Behind the forks of a reach truck, a frame stops cartons from falling back toward the mast. Design the upright that fills its upper window.

- Two horizontal steel rails, 15 mm thick and 40 mm high, bound the window. Their facing edges are 123 mm apart.
- The uprights are centred 75 and 225 mm either side of the truck's middle. The frame's side plates close the window 375 mm either side of it.
- Gaps between uprights, and from them to the side plates, may be 135 mm at most, as the smallest cartons are 140 mm wide.
- Loads slide up and down against the rails' front faces and must not catch.
- The worst push is the whole 1,500 kg load leaning back by 4° while the truck, driving with its forks trailing, brakes at 1.5 m/s²: 3.3 kN, possibly on a single upright.
- 800 a year.

With centres 150 mm apart, uprights 15 mm wide would keep the gaps between them to 135 mm. The side plates ask for more: they too stand 150 mm from the nearest centre, but only half an upright's width narrows that gap, so it must be at least 30 mm wide. I take S235 flat bar, 30 x 10 mm, which leaves 120 mm between uprights and 135 mm beside the side plates.

If the full 3.3 kN meets one bar at mid-length, and its ends are counted as hinged, the moment is 3,300 x 123 / 4 = 101 N·m. Over 500 mm³ that is 203 MPa, under the steel's 235. The welded ends lower it further.

The bar is sawn square to 123 mm and welded between the rails, flush with their front faces, so a carton slides past without an edge to catch on. As it is 5 mm thinner than the rails, a step remains at the back where the weld can lie.

It has no holes or bends, so sawing is the only step before welding. It is painted with the frame.

The model, in CadQuery:

```python
"""Backrest bar. x = 0 is the rails' front face and y = 0 the bar's own middle; z is the height above the floor, with the forks' tops at 720."""

import cadquery as cq

BACKREST_TOP = 1458
BACKREST_MID = 1250
BACKREST_T = 10
BACKREST_RAIL = (15, 40)

BACKREST_RAIL_Z = (BACKREST_MID + BACKREST_RAIL[1], BACKREST_TOP - 5)

bar = cq.Workplane("XY", origin=(0, 0, BACKREST_RAIL_Z[0])).box(
    BACKREST_T,
    30,
    BACKREST_RAIL_Z[1] - BACKREST_RAIL[1] - BACKREST_RAIL_Z[0],
    centered=(False, True, False),
)

result = bar
```
